A drone's 1.9 kg battery rides on a sled, which one screw holds down on a 3 mm plywood tray. Moving the sled balances the aircraft, so the screw needs a thread at each of four places. This part provides them under the tray.

- Datum: the foremost place, at the tray's underside. The others follow at 10, 20 and 30 mm behind it, in line.
- The tray has a 4.5 hole at each place.
- The screw is M4, turned by hand, and ends 6 below the tray's underside.
- It is undone whenever the battery is changed.
- In a 3 g upward jolt the battery pulls with 56 N, of which the screw takes about 22 N. A hook elsewhere takes the rest.
- Sideways there is room from 9 on the inner side to 17 on the outer; below, at least 20, falling to 15 at the outer edge.
- Once the hull is closed the part can't be reached.
- 100 a year.

Four loose nuts would be lost for good once the hull is closed, so one bar carries all four threads. It is printed in PA12, 42 x 10 x 7.5 mm, and bonded under the tray.

Lying underneath matters: the screw pulls the bar up against the plywood. The 22 N presses the joint together, and the glue only has to keep the bar in place and stop it turning.

A thread in nylon would wear with a screw undone at every battery change. Each place therefore has a 5 mm hole for a knurled M4 insert, 6 mm long and set hot, which matches the 6 mm that the screw reaches below the tray. The bar is 7.5 mm deep, so it holds the insert over its full length.

At 10 mm pitch there are 5 mm of nylon between holes, 2.5 mm beside them and 3.5 mm beyond the last ones.

The part in build123d (millimetres):

```python
"""Sled rail. Lies under the battery tray, with an insert at each of the sled's places.

Drawn where it sits in the aircraft: the foremost place is at x = 22, y = -103, y runs aft, and z = 0 is the tray's underside.
"""

from build123d import *

M4_INSERT_D = 5
PACK_YS = (-205, -195, -185, -175)
SLED_POST_X = 22
SLED_POST_Y = 102
RAIL = (10, 42, 7.5)


def sled_seats():
    return [(SLED_POST_X, y + SLED_POST_Y) for y in PACK_YS]


with BuildPart() as rail:
    with BuildSketch():
        with Locations((SLED_POST_X, sum(PACK_YS) / len(PACK_YS) + SLED_POST_Y)):
            RectangleRounded(*RAIL[:2], 3)
        with Locations(*sled_seats()):
            Circle(M4_INSERT_D / 2, mode=Mode.SUBTRACT)
    extrude(amount=-RAIL[2])

result = rail.part
```
